An arm joint's motor sits in an aluminium can, and you design the plate that closes the can and carries the rotor's rear bearing. Two joints a robot, so 10 a year. Datum: the can's end face, outward positive, in mm.

The can is 60 outside with a 50.05 bore, and has three M2.5 threads on a 55.4 circle. The bearing, 10 × 19 × 5, must lie from −2.5 to +2.5. The winding ends at −2.2, between diameters 37.6 and 46.8. Outside the plate sits a brake, 39 across, with three M2.5 screws on a 32 circle; it holds 0.32 N m. Leads behind the brake leave at most 3.9 between can and brake. Long M2.5 screws from the outer cap pass through the plate into the can. The rotor runs with a 0.5 air gap, so the bearing must be true to the can's bore.

With an air gap of 0.5 mm, what matters is that the bearing runs true to the can. So the plate is turned from 6061-T6, and the 50 mm pilot that enters the can and the 19.04 mm bearing seat are cut in one chucking.

The flange is 59.8 mm across and 3.5 mm thick, inside the 3.9 mm allowed. That is less than the bearing's width, so a 23 mm hub reaches 2.5 mm into the can, within the winding's 37.6 mm bore. The pilot is only 1.2 mm long and stops 1 mm short of the winding. A 1 mm lip with a 15.5 mm hole stops the bearing's outer ring and leaves the inner one free.

Three 2.9 mm holes pass the cap's screws. Three M2.5 threads take the brake, where flange and pilot together are 4.7 mm thick. The brake's 0.32 N m puts only 0.32 / 0.016 / 3 = 7 N on each.

The model, in FreeCAD:

```python
"""End plate 17. The can's end face is at z = 79.1, and z points outward."""

import math
import FreeCAD as App
import Part
from FreeCAD import Vector

THREAD = {2.5: {"clear": 2.9}}
SLIP = 0.04  # play on the diameter of a fit that slides or is glued
CUP17_OD = 60  # circular spline outer diameter, h7
CUP17_W = 6.5  # circular spline width
CUP17_L = 32.5  # length over all
CUP17_P = 4.6  # how far the input hub stands above the circular spline
RING_T = 5
ROLLER_W = 8
HUB_FLANGE = 7.5
ROTOR_BEARING = (10, 19, 5)
END_PLATE = 3.5
BRAKE_PCD = 32

stator = 50
stack = 8
winding = 4

boss_z = RING_T + ROLLER_W + HUB_FLANGE
seat = boss_z + CUP17_L - CUP17_W - CUP17_P  # the circular spline's seat
can_z = seat + CUP17_W
bearing_z = can_z + 6.5
stack_z = bearing_z + ROTOR_BEARING[2] + 1 + winding
plate_z = stack_z + stack + winding + 2.2
brake_z = plate_z + END_PLATE
can_pcd = CUP17_OD - 4.6

UP = Vector(0, 0, 1)


def polar(r, angle):
    return r * math.cos(math.radians(angle)), r * math.sin(math.radians(angle))


def ring_of(pcd, count, z, start=0):
    return [Vector(*polar(pcd / 2, start + 360 * k / count), z) for k in range(count)]


def drill(part, d, depth, places):
    """Cuts a group of through holes down into the part; each drill runs 1 mm out at both ends."""
    return part.cut([Part.makeCylinder(d / 2, depth + 2, p + UP, -UP) for p in places])


def turned(start, outside, inside, edge=0.3):
    """A turned shape along z from start: steps of (diameter, up to z), outside and inside; its corners are broken by edge."""
    def side(steps):
        return [Vector(d / 2, 0, z) for (d, end), (_, last) in zip(steps, [(0, start), *steps]) for z in (last, end)]
    corners = side(outside) + side(inside)[::-1]
    points = []
    for a, b, c in zip([corners[-1], *corners], corners, corners[1:] + corners[:1]):
        before, after = a - b, c - b
        size = min(edge, 0.45 * before.Length, 0.45 * after.Length)
        convex = after.cross(before).y < 0 and size > 0.1
        points += [b + v * (size / v.Length) for v in (before, after)] if convex else [b]
    profile = Part.Face(Part.makePolygon(points + points[:1]))
    return profile.revolve(Vector(0, 0, 0), UP, 360)


end_plate = turned(
    plate_z - 2.5,
    [(ROTOR_BEARING[1] + 4, plate_z - 1.2), (stator, plate_z), (CUP17_OD - 0.2, brake_z)],
    [(ROTOR_BEARING[1] + SLIP, brake_z - 1), (ROTOR_BEARING[1] - 3.5, brake_z)])
end_plate = drill(end_plate, THREAD[2.5]["clear"], END_PLATE, ring_of(can_pcd, 3, brake_z))
end_plate = drill(end_plate, 2.5, END_PLATE + 1.2, ring_of(BRAKE_PCD, 3, brake_z, start=60))

result = end_plate
Part.show(result)
```
